This is the upper half of a display robot's head, closing over a lower half that is 140 mm wide at the seam. From the seam's centre above the column (mm, y rearward), the seam runs from y = −63 to 87, with sockets 8 across and 2 deep at (±53, −28) and (±53, 52), where screws come up from below. It must hold two loose 1 mm plates, front faces at y = −59 and 74, each 135.4 wide at the seam and 126 at its top, 47.7 up, and trap ear pegs 8 long and 4 high, with heads 12 long and 8 high inside the walls, half above the seam, at y = −22 and 62 on both sides. A crest on the roof, 50 above the seam, is screwed from inside at (0, ±35), and students may lift the 24.5 N robot by it. Ten a year are made, for indoor use.

A mould for a shell with grooves and posts can't pay at ten a year, so it is printed in PA12 powder and painted.

The walls are 2 mm. A lift by the crest pulls on the roof at two screw heads, 12.3 N each. If a 40 mm strip carries each, it sees 12.3 × 126/4 / (40 × 2²/6) = 15 MPa, within what nylon takes.

Each plate drops into a 1.3 mm groove between two ribs 1.5 mm high, so it needs no screws. The front leans 9 mm forward from seam to roof and shades the face plate.

Four 7 mm posts run down from the roof and stand 2 mm proud of the seam. They enter the sockets with 0.5 mm to spare all round and line up the halves. Each has a 2.3 mm pilot for a tapping screw from below, so no screw shows.

Notches at the seam take the upper half of the ear pegs. A fine groove along the sides marks the joint, where a small mismatch would otherwise show.

CAD program (FreeCAD, mm):

```python
"""Head top."""

import FreeCAD as App
import Part
from FreeCAD import Vector

SIDES = (-1, 1)
m3_clear = 3.4
tapping_pilot, tapping_depth = 2.3, 9  # for 2.9 tapping screws
play = 0.3
lead_in = 0.5
edge_r = 2.5
head_w, head_top_w, head_l, head_h = 140, 130, 150, 100
head_y = 12
head_peak = 9
head_seam = 1
head_wall = 2
thin_t, face_y, back_y = 1, -59, 74
rib_h, rib_t = 1.5, 1.5  # a pair of ribs holds each plate
post_places = [(s * 53, y) for s in SIDES for y in (-28, 52)]
post_pin_d = 7
post_socket = 2
ear_y = 28
ear_pegs = (-50, 34)
peg_neck = (8, 4)
crest_screws = [(0, s * 35) for s in SIDES]


def head_section(inset, y, reach):
    """The head's six-sided section across y, that far inside its skin, reaching equally far to both sides of y."""
    waist, brow, high = head_w / 2 - inset, head_top_w / 2 - inset * (1 - (head_w - head_top_w) / head_h), head_h / 2 - inset
    corners = [(waist, 0), (brow, high), (-brow, high), (-waist, 0), (-brow, -high), (brow, -high)]
    points = [Vector(x, y - reach, z) for x, z in corners]
    section = Part.Face(Part.makePolygon(points + points[:1])).extrude(Vector(0, 2 * reach, 0))
    edges = [e for e in section.Edges if e.BoundBox.YLength > reach and abs(e.CenterOfMass.z) > 1]
    return section.makeFillet(max(edge_r + 0.5 - inset, 1), edges)


def head_half(way):
    """The half above (1) or below (-1) the seam, with ribs for both plates and notches for the ears."""
    front, rear = head_y - head_l / 2, head_y + head_l / 2
    plates, groove = [y + thin_t / 2 for y in (face_y, back_y)], thin_t + play
    half = head_section(0, 0, head_l).cut(head_section(head_wall, 0, head_l))
    for y in plates:
        ribs = head_section(head_wall / 2, y, groove / 2 + rib_t)
        ribs = ribs.cut(head_section(head_wall + rib_h, y, groove / 2 + rib_t))
        half = half.fuse(ribs).cut(head_section(head_wall, y, groove / 2))

    corners = [(front, 0), (rear, 0), (rear - head_peak, way * head_h / 2), (front - head_peak, way * head_h / 2)]
    points = [Vector(-head_w, y, z) for y, z in corners]
    side = Part.Face(Part.makePolygon(points + points[:1]))
    half = half.common(side.extrude(Vector(2 * head_w, 0, 0)))

    # The seam shows as a fine groove
    for s in SIDES:
        corner = Vector(s * head_w / 2 - head_seam / 2, head_y - head_l, -head_seam / 2)
        half = half.cut(Part.makeBox(head_seam, 2 * head_l, head_seam, corner))
    notch_w, notch_h = peg_neck[0] + play, peg_neck[1] + play
    for y in ear_pegs:
        corner = Vector(-head_w / 2, ear_y + y - notch_w / 2, -notch_h / 2)
        half = half.cut(Part.makeBox(head_w, notch_w, notch_h, corner))
    return half.removeSplitter()


top = head_half(1)
feet = [Vector(x, y, -post_socket) for x, y in post_places]
top = top.multiFuse([Part.makeCylinder(post_pin_d / 2, head_h / 2 - head_wall + post_socket, p) for p in feet])
top = top.removeSplitter()
for p in feet:
    top = top.cut(Part.makeCylinder(tapping_pilot / 2, tapping_depth, p))

rims = [
    e for e in top.Edges
    if abs(e.CenterOfMass.z + post_socket) < 0.001 and abs(e.Length - Part.makeCircle(post_pin_d / 2).Length) < 0.001
]
top = top.makeChamfer(lead_in, rims)

for x, y in crest_screws:
    top = top.cut(Part.makeCylinder(m3_clear / 2, head_wall, Vector(x, y, head_h / 2 - head_wall)))

result = top
Part.show(result)
```
